Beside the oil chamber of a transformer's tap changer is a dry chamber with its gearing. The chamber needs a front cover that keeps rain and dust out and comes off for service.

Sizes in mm, from the lower left corner of its opening:

- The opening is 220 wide and 808 high.
- The face round it is plain and has 22 M12 threads: three columns at -25, 108 and 241 across, with ten evenly spaced in each outer one from -27 to 828 up, and the middle one only at top and bottom.
- A sheet of nitrile, 4 thick, lies between and is squeezed to 3.
- The face ends at 260 across and -52 up. Another lid ends at -60 across, and a roof overhangs at 858 up.
- A name plate, 120 x 145, is to be centred at 121 across and 185 up, on four M3 screws, 104 x 129 apart.
- There is no pressure inside.
- The opening's lower edge is 2232 above the ground.
- Outdoors; 60 a year.

With no pressure behind it, this cover only has to squeeze its gasket evenly. The bolts are 95 mm apart up the sides and 133 along the ends, and the plate must stay straight between them. I use 10 mm mild steel, laser-cut flat.

That makes it about 22 kg (310 x 900 x 10 mm), which two people can lift away, so it has no lifting eye. It hangs 2.2 to 3.1 m above the ground, so they must stand on a working platform, not on ladders.

It is 310 wide and 900 high. This overlaps the opening by at least 40 mm all round, with the bolts inside the overlap. It leaves 10 mm to the next lid and 8 mm under the roof, and ends flush with the face at the right. The 22 bolt holes are 13.5 mm, and the corners are rounded to 10.

The name plate's four M3 threads are cut straight into the lid, whose thickness gives the screws enough hold without nuts inside. They go right through, which is acceptable over a dry chamber.

The model, in CadQuery:

```python
"""Gear lid.

The lower left corner of the opening is at x = 985, z = 2232. y = 0 is the lid's outer face, and y = 10 lies on the gasket.
"""

import cadquery as cq

BOTH = (-1, 1)
CLEAR = {3: 3.2, 4: 4.5, 5: 5.5, 6: 6.6, 8: 9, 10: 11, 12: 13.5, 16: 18, 20: 22, 24: 26, 30: 33, 36: 39, 42: 45}  # clearance holes
GEAR_LID_T = 10
GEAR_LID = (935, 1245, 2182, 3082)
GEAR_BOLT_LINE = (960, 1226, 2205, 3060)
RIVET_IN = 8
SMALL_PLATE = (120, 145)
LID_PLATE_AT = (1106, 2417)


def holes(d, t, places):
    return cq.Workplane("XZ").pushPoints(places).circle(d / 2).extrude(-t)


def corners_of(w, h, centre=(0, 0)):
    return [(centre[0] + a * w / 2, centre[1] + b * h / 2) for a in BOTH for b in BOTH]


def spread(a, b, n):
    return [a + (b - a) * k / (n - 1) for k in range(n)]


def border(u0, u1, v0, v1, nu, nv):
    """Bolt places round a rectangle, nu and nv to a side."""
    return [(u, v) for u in spread(u0, u1, nu) for v in (v0, v1)] + [(u, v) for u in (u0, u1) for v in spread(v0, v1, nv)[1:-1]]


GEAR_BOLTS = border(*GEAR_BOLT_LINE, 3, 10)


def bolted_plate(edge, t, bolts):
    u0, u1, v0, v1 = edge
    return (
        cq.Workplane("XZ")
        .center((u0 + u1) / 2, (v0 + v1) / 2)
        .rect(u1 - u0, v1 - v0)
        .extrude(-t)
        .edges("|Y")
        .fillet(10)
        .cut(holes(CLEAR[12], t, bolts))
    )


def plate_holes(size, at=(0, 0)):
    return corners_of(size[0] - 2 * RIVET_IN, size[1] - 2 * RIVET_IN, at)


LID_PLATE_HOLES = plate_holes(SMALL_PLATE, LID_PLATE_AT)

result = bolted_plate(GEAR_LID, GEAR_LID_T, GEAR_BOLTS).cut(holes(3, GEAR_LID_T, LID_PLATE_HOLES))
```
